- Carries foam solution from the pedestal of a monitor out and back to its tilting swivel, and holds that swivel up.
- Datum: the face of the lower flange, on its axis. Both flanges face the same way.
- The upper flange's axis is parallel, 280 mm away; its face lies 75 mm further out.
- Each flange is 28 mm deep over its hub, and takes a pipe of 88.9 mm to within 8 mm of its face.
- Flow: 35 l/s at up to 16 bar.
- Load: 1.7 kN from the jet at the upper flange, square to its axis.
- Outdoors, with foam concentrate.
- 60 a year.

Two parallel flanges facing the same way ask for a U. Two bought elbows would make it, with a straight piece and more welds in the waterway. One pipe bent through 180 degrees has none, and 280 mm between axes gives a bend radius of 140 mm.

That is only 1.6 times the pipe's diameter, so it is bent over a mandrel. The outside of the bend stretches and thins by about a quarter, which is why I take a 4 mm wall: some 3 mm remain. Pressure needs little of it; at 16 bar the hoop stress in the full wall is 18 MPa. The jet's 1.7 kN bends the crown, 180 mm out, with 14 MPa, and twists the lower leg, 280 mm off, with 11 MPa.

The legs are 107 and 32 mm long, to make up the flanges' 75 mm offset. Even the short one leaves 12 mm of straight pipe beyond its flange for the weld. The bore of 80.9 mm keeps the flow near 7 m/s. Stainless 304 stands the foam.

The model, in CadQuery:

```python
"""Return bend. z runs outward along the lower flange's axis; the datum, that flange's face, lies at z = 150."""

import cadquery as cq

DN80 = 88.9
BEND_R = 140
BEND_Y = 265
BEND_WALL = 4
SOCKET = 8  # from a flange's face to the end of its pipe
LOWER_FLANGE_Y = 150
UPPER_FLANGE_Y = 225

# from the lower flange at the origin's side to the upper one, along x
path = (
    cq.Workplane("XZ")
    .moveTo(0, LOWER_FLANGE_Y + SOCKET)
    .lineTo(0, BEND_Y)
    .threePointArc((BEND_R, BEND_Y + BEND_R), (2 * BEND_R, BEND_Y))
    .lineTo(2 * BEND_R, UPPER_FLANGE_Y + SOCKET)
)
bend = (
    cq.Workplane("XY")
    .workplane(offset=LOWER_FLANGE_Y + SOCKET)
    .circle(DN80 / 2)
    .circle(DN80 / 2 - BEND_WALL)
    .sweep(path)
)

result = bend
```
